Needed: the piston of a double-acting air cylinder, 10,000 a year. Its rod-side face is the datum.

- It runs in a polished 63 mm aluminium bore and must not touch it.
- It stops against flat cover rings, 55 to 62 mm across. Their faces are 373 mm apart, and the travel must be at least 350 mm.
- It sits on a 13.96 mm rod end, clamped with 8.9 kN between two 25 mm collars, and pushes up to 3,117 N through the rod-side collar.
- Bought rings to carry: double-acting seal 63 x 53 x 3.4; split magnet 61 x 52 x 4; split acetal guide ring 6 wide and 1.5 thick.
- An O-ring 14 x 1.5 must close the leak path along the rod.
- At each stop, air must still get behind the piston.
- Reed switches outside the bore sense the magnet.

Aluminium 6061-T6 is light and does not short-circuit the magnet's field, as steel would. The piston is turned from bar, with bore, rim and grooves in one chucking so that they run true to each other.

It is 22.5 mm wide, which leaves 350.5 mm of travel. The rim is 62.2 mm. The guide ring's groove is 59.9 mm at its floor, so the ring stands at 62.9, only 0.1 under the bore. It touches first and keeps the metal clear.

The three grooves lie side by side with thin lands between them. The split rings spring over the lands, so the piston can stay in one piece.

Both faces are dished 1 mm deep over 48 mm, which leaves room for air at the stops. A 16.4 mm recess in the rod-side end of the bore holds the O-ring at about 19 % squeeze, and the collar closes it. That collar still bears on about 264 mm²: 12 kN gives 45 MPa.

The model, in CadQuery:

```python
"""Piston."""

import cadquery as cq

BORE = 63
PISTON_D, PISTON_W, DISH_D, DISH = 62.2, 22.5, 48, 1  # the dishes let air behind the piston at its stops
SEAL_GROOVE, MAGNET_GROOVE, WEAR_GROOVE = (53, 3.5, 4.2), (52, 9.2, 4.2), (59.9, 14.7, 6.2)
PISTON_CHAMFER = 0.5
PISTON_ORING_D, PISTON_ORING_L, PISTON_ORING_LEAD = 16.4, 2.1, 0.3  # for an O-ring 14 x 1.5
STUB_D = 14


def revolved(*outline):
    """A solid about z from its outline, given as (diameter, z)."""
    return (
        cq.Workplane("XZ")
        .polyline([(d / 2, z) for d, z in outline])
        .close()
        .revolve(360, (0, 0), (0, 1))
    )


def ring(inner, outer, start, width):
    return cq.Workplane("XY", origin=(0, 0, start)).circle(outer / 2).circle(inner / 2).extrude(width)


ORING_SEAT = [(PISTON_ORING_D + 2 * PISTON_ORING_LEAD, DISH), (PISTON_ORING_D, DISH + PISTON_ORING_LEAD), (PISTON_ORING_D, DISH + PISTON_ORING_L),
              (STUB_D, DISH + PISTON_ORING_L)]

piston = cq.Workplane("XY").circle(PISTON_D / 2).extrude(PISTON_W).edges("%CIRCLE").chamfer(PISTON_CHAMFER)
for d, start, width in (SEAL_GROOVE, MAGNET_GROOVE, WEAR_GROOVE):
    piston = piston.cut(ring(d, BORE, start, width))
piston = (
    piston
    .faces(">Z").workplane().hole(DISH_D, DISH)
    .faces("<Z").workplane().hole(DISH_D, DISH)
    .cut(revolved((0, DISH), *ORING_SEAT, (STUB_D, PISTON_W), (0, PISTON_W)))
)

result = piston
```
